A spindle's hose has to be held beside a robot's tool flange while the flange turns. A ring round the flange does this in two halves; this is the half that carries the load. Datum: the flange's axis, with the halves parting on the X axis.

- The flange is 200 across, turns ±350° and must never be touched.
- The other half meets this one at X ±128, with one M6 screw on each side through a 12 mm lug.
- A fixed steel stay, 35 wide and 8 thick, holds this half. Its inner face lies 116 from the axis, 60° from −X toward −Y. It has two M6 screws, 18 apart, reaching 12 in.
- A 25 mm rod with an M12 stud stands out along +X from X 112, Y −65, and holds the hose 106 further out and 61 to the side, toward +Y: allow 100 N.
- Foam dust. 50 a year.

The flange sweeps a 100 radius, so the half ring is bored to 102 and clears it by 2 all round. Its outside radius is 113, and it is 25 wide, as much as the rod.

Two flats grow out of the ring where things are fixed. The one for the stay, at 116, leaves 14 of metal, so the screws' 12 mm don't reach the flange. The one for the rod is 25 wide. The hose's 100 N, 106 out and 61 aside, puts up to 12.2 N m on it: a pull in the ring's plane can bend the rod with all of that, and one along the flange's axis bends it with 10.6 and twists it with 6.1. The rod's end face bears on the flat rather than leaving the stud to bend alone. One way the twist unscrews the rod, so the stud goes in with thread locker and the rod is tightened to 25 N m. Its M12 thread is 15 deep. Lugs 12 thick carry the M6 threads for the other half. Fillets of 5 join flats and lugs to the ring.

The whole outline is flat, so it is milled from aluminium 6061-T6 plate in one go. The stud, stay and lug holes are then drilled from the edges.

The part in CadQuery (millimetres):

```python
"""Hose arm. Z is the flange's axis, and the middle of the ring's width lies at Z 214."""

import math
import cadquery as cq

PLAY = 0.04  # how far off the ring's outside a corner may lie and still be found for its fillet
DRILL_POINT = 118

HOSE_STAY_R, HOSE_STAY_ANGLE = 116, 240
HOSE_STAY_WIDTH = 35
FLANGE_D = 200
HOSE_BAND_Z, HOSE_BAND_WIDTH, HOSE_BAND_BORE, HOSE_BAND_R = 214, 25, FLANGE_D + 4, 113
HOSE_LUG_REACH, HOSE_LUG_THICK, HOSE_BAND_FILLET = 138, 12, 5
HOSE_ROD_D = 25
HOSE_ROD_STUD = 15
HOSE_ROD_X, HOSE_ROD_Y = 112, -65
PAD_DEPTH = 45
M6, M12, M12_CORE, M12_PITCH = 6, 12, 10.2, 1.75

plan = cq.Workplane("XY", origin=(0, 0, HOSE_BAND_Z))

# ring, lugs and pads
lugs = plan.box(2 * HOSE_LUG_REACH, 2 * HOSE_LUG_THICK, HOSE_BAND_WIDTH)
rod_pad = plan.center(HOSE_ROD_X - PAD_DEPTH / 2, HOSE_ROD_Y).box(PAD_DEPTH, HOSE_ROD_D, HOSE_BAND_WIDTH)
stay_pad = (
    plan.center(HOSE_STAY_R - PAD_DEPTH / 2, 0)
    .box(PAD_DEPTH, HOSE_STAY_WIDTH, HOSE_BAND_WIDTH)
    .rotate((0, 0, 0), (0, 0, 1), HOSE_STAY_ANGLE)
)
band = (
    plan.circle(HOSE_BAND_R)
    .extrude(HOSE_BAND_WIDTH / 2, both=True)
    .union(lugs)
    .union(rod_pad)
    .union(stay_pad)
    .edges("|Z")
    .filter(lambda e: abs(math.hypot(e.Center().x, e.Center().y) - HOSE_BAND_R) < PLAY)
    .fillet(HOSE_BAND_FILLET)
)

# bore, and only the half below the lugs' joint
band = band.cut(plan.circle(HOSE_BAND_BORE / 2).extrude(HOSE_BAND_WIDTH, both=True))
band = band.intersect(plan.center(0, -100).box(400, 200, 2 * HOSE_BAND_WIDTH))

# tapped holes through the lugs
lug_holes = (
    cq.Workplane("XZ", origin=(0, 0, HOSE_BAND_Z))
    .pushPoints([(side * (HOSE_LUG_REACH - 10), 0) for side in (-1, 1)])
    .circle(M6 / 2)
    .extrude(HOSE_LUG_THICK + 2.5)
)

# tapped blind hole for the rod
rod_end = HOSE_ROD_STUD + 2 * M12_PITCH
rod_tip = rod_end + M12_CORE / 2 / math.tan(math.radians(DRILL_POINT / 2))
rod_hole = (
    cq.Workplane("XY", origin=(HOSE_ROD_X, HOSE_ROD_Y, HOSE_BAND_Z))
    .polyline([
        (1, 0),
        (1, M12 / 2),
        (-HOSE_ROD_STUD, M12 / 2),
        (-HOSE_ROD_STUD, M12_CORE / 2),
        (-rod_end, M12_CORE / 2),
        (-rod_tip, 0),
    ])
    .close()
    .revolve(360, (0, 0), (1, 0))
)

# tapped holes through the stay's pad
stay_holes = (
    cq.Workplane("YZ", origin=(HOSE_STAY_R - 17.5, 0, HOSE_BAND_Z))
    .pushPoints([(-9, 0), (9, 0)])
    .circle(M6 / 2)
    .extrude(17.5 + 1)
    .rotate((0, 0, 0), (0, 0, 1), HOSE_STAY_ANGLE)
)

result = band.cut(lug_holes).cut(rod_hole).cut(stay_holes)
```
